The pinion drives the two bucket wheels of a small digging rover. All lengths run outward from the gear motor's mounting face.

- Motor shaft: 8 mm, 26 mm long, with a 3 x 3 x 14 parallel key between 5.5 and 19.5 mm.
- Motor boss: ends at 2.5 mm.
- Mounting plate: up to 10 mm, with a 20.4 mm hole round the shaft.
- Driven gear: module 1, 60 teeth, 20 degrees, between 11 and 20 mm; its axis is 39 mm away.
- An 8 x 16 x 5 ball bearing carries the shaft's end; its inner ring starts at 21 mm, flush with its housing.
- Torque 3.1 N m at 60 rpm, 5.4 N m when a bucket hits a stone.
- The pinion must not creep along the shaft.

Two are needed a year.

The centre distance leaves 39 − 30 = 9 mm for the pitch radius, so the pinion has 18 teeth. At 5.4 N m the tooth force is 600 N. On 9 mm of width that gives about 925 MPa on the flanks, too much for a soft steel, so I take 16MnCr5: turned, broached, hobbed, case-hardened and ground in the bore.

The keyway's corners reach 5.6 mm from the axis and the tooth root lies at 7.75 mm, which leaves 2.1 mm of metal. A tooth stands over the keyway.

A 15 mm hub runs back through the plate's hole to 3 mm, clear of the motor's boss. It has an M3 thread opposite the key for a set screw that stops the pinion creeping. At the other end a 13 mm collar, 1 mm long, meets the bearing's inner ring and keeps the teeth off the housing. The inner ring is only about 10 mm across, so the last 0.5 mm of the collar is turned down to 10 mm. At 13 mm its chamfered face would be 12 mm across, stand 1 mm over the bearing's fixed shield all round and could rub on it. The keyway cuts through this thin end, which lies beyond the key and carries no torque.

CAD program (FreeCAD, mm):

```python
"""Dig pinion. z runs outward; the motor's mounting face lies at z = 34."""

import math
import FreeCAD as App
import Part
from FreeCAD import Vector

X = Vector(1, 0, 0)
Z = Vector(0, 0, 1)

EDGE = 0.5  # lead-in chamfer of turned ends and bores
DIG_MODULE, DIG_TEETH = 1, (60, 18)
DIG_PINION = (37, [(15, 45), (DIG_MODULE * (DIG_TEETH[1] + 2), 54), (13, 55)], 8)  # start, outside (diameter, end), bore
PINION_END = (10, 54.5)  # the collar's end, which touches only the bearing's inner ring: diameter, and z where it starts
PINION_KEY = (3, 14, 1.8, 1.4)  # DIN 6885, on the motor's shaft
PINION_HOLE = (3, 5, Vector(-7.5, 0, 41))  # tapped: diameter, depth, mouth


def polar(r, angle):
    return Vector(r * math.cos(math.radians(angle)), r * math.sin(math.radians(angle)), 0)


def spun(outline):
    """Revolves (radius, z) points about z."""
    points = [Vector(r, 0, z) for r, z in outline]
    return Part.Face(Part.makePolygon(points + points[:1])).revolve(Vector(), Z, 360)


def turned():
    start, outside, bore_d = DIG_PINION
    (hub_d, hub_end), (gear_d, gear_end), (collar_d, end) = outside
    hub, gear, collar, bore = hub_d / 2, gear_d / 2, collar_d / 2, bore_d / 2
    d, z = PINION_END
    return spun([
        (bore + EDGE, start), (bore, start + EDGE),
        (bore, end - EDGE), (bore + EDGE, end),
        (d / 2, end), (d / 2, z),  # clear of the bearing's shield
        (collar, z), (collar, gear_end),
        (gear - EDGE, gear_end), (gear, gear_end - EDGE),
        (gear, hub_end + EDGE), (gear - EDGE, hub_end),
        (hub, hub_end), (hub, start + EDGE), (hub - EDGE, start),
    ])


def keyway(key, shaft_d, z0, z1):
    return Part.makeBox(shaft_d / 2 + key[3], key[0], z1 - z0, Vector(0, -key[0] / 2, z0))


def gear_teeth(count, z0, z1):
    """Involute tooth gaps, 20 degrees, to cut into a blank; a tooth stands on +x."""
    pitch = DIG_MODULE * count / 2
    base, root, tip = pitch * math.cos(math.radians(20)), pitch - 1.25 * DIG_MODULE, pitch + 1.2 * DIG_MODULE

    def involute(r):
        a = math.acos(min(base / r, 1))
        return math.tan(a) - a

    def half(r):
        return math.degrees((math.pi * DIG_MODULE / 4 + 0.04) / pitch + involute(r) - involute(pitch))

    low = max(base, root + 0.1)
    radii = [low + (tip - low) * k / 4 for k in range(5)]
    flanks = []
    for s in (-1, 1):
        curve = Part.BSplineCurve()
        curve.interpolate([polar(r, s * half(r)) for r in radii])
        flanks.append(curve.toShape())
    floor = [polar(low, half(low)), polar(root, half(low)), polar(root, -half(low)), polar(low, -half(low))]
    outline = Part.Wire([
        flanks[0],
        Part.makeLine(polar(tip, -half(tip)), polar(tip, half(tip))),
        flanks[1],
        *[Part.makeLine(p, q) for p, q in zip(floor, floor[1:])],
    ])
    gap = Part.Face(outline).extrude(Z * (z1 - z0))
    gap.translate(Z * z0)
    return [gap.rotated(Vector(), Z, (k + 0.5) * 360 / count) for k in range(count)]


def make_dig_pinion():
    start, outside, bore_d = DIG_PINION
    pinion = turned()
    pinion = pinion.cut(keyway(PINION_KEY, bore_d, start, outside[-1][1]))
    pinion = pinion.cut(gear_teeth(DIG_TEETH[1], outside[0][1], outside[1][1]))
    d, depth, mouth = PINION_HOLE
    pinion = pinion.cut(Part.makeCylinder(d / 2, depth + 0.2, mouth - X * 0.2, X))
    return pinion.removeSplitter()


result = make_dig_pinion()
Part.show(result)
```
